- Changes one 7 A, 250 V AC circuit over between two fixed contacts, one in front and one behind.
- Carried by a spring leaf 0.2 mm thick and 2.5 mm wide; the hole in it can be cut to suit.
- The leaf's mid-plane lies halfway between the fixed faces when the contact is centred. These faces are 2.1 mm apart and 2.2 mm across.
- The contact touches one face at rest and must then be 0.4 mm from the other.
- Force on the closed side: 0.11 to 0.13 N.
- It is lowered from above between the fixed contacts during assembly.
- Quantity: 4,000,000 a year.

Both sides switch the full current, so the contact needs two equal silver faces. One silver-nickel rivet through the leaf gives both, and the current does not depend on a joint between two separate buttons.

The thickness follows from the gap: 2.1 − 0.4 = 1.7 mm overall. Less the 0.2 mm leaf, that leaves 0.75 mm for each head. Both are 2.2 mm across, like the faces they meet, with rims rounded by 0.4 mm so that they slide in between the fixed contacts.

The rivet is cold-headed from drawn 1.4 mm wire, with one head and a straight tail. The second head is coined from the tail once it is through the leaf. It takes about 1.7 mm of the 1.4 mm shank, or 1.2 diameters, short enough to upset without buckling. A thinner shank would need a longer tail; a thicker one would leave less than the present 0.55 mm of leaf on each side.

The part in build123d (millimetres):

```python
"""Moving contact, its axis along z. z = 0 is the leaf's front face, 0.1 mm in front of its mid-plane; +z points to the front."""

from build123d import *

CONTACT_D = 2.2
CONTACT_H = 0.75
STUD_D = 1.4
LEAF_T = 0.2


def profile(corners):
    """A face from corners (u, v, radius)."""
    with BuildSketch() as sketch:
        Polygon(*[corner[:2] for corner in corners], align=None)
        for u, v, radius in corners:
            if radius:
                fillet(sketch.vertices().sort_by_distance((u, v, 0))[0], radius)
    return sketch.sketch


CONTACT_HEAD = [(STUD_D / 2, 0, 0), (CONTACT_D / 2, 0, 0), (CONTACT_D / 2, CONTACT_H, 0.4), (0, CONTACT_H, 0)]
corners = [(r, -LEAF_T - z, radius) for r, z, radius in reversed(CONTACT_HEAD)] + CONTACT_HEAD

with BuildPart() as piece:
    with BuildSketch(Plane.XZ):
        add(profile(corners))
    revolve(axis=Axis.Z)

result = piece.part
```
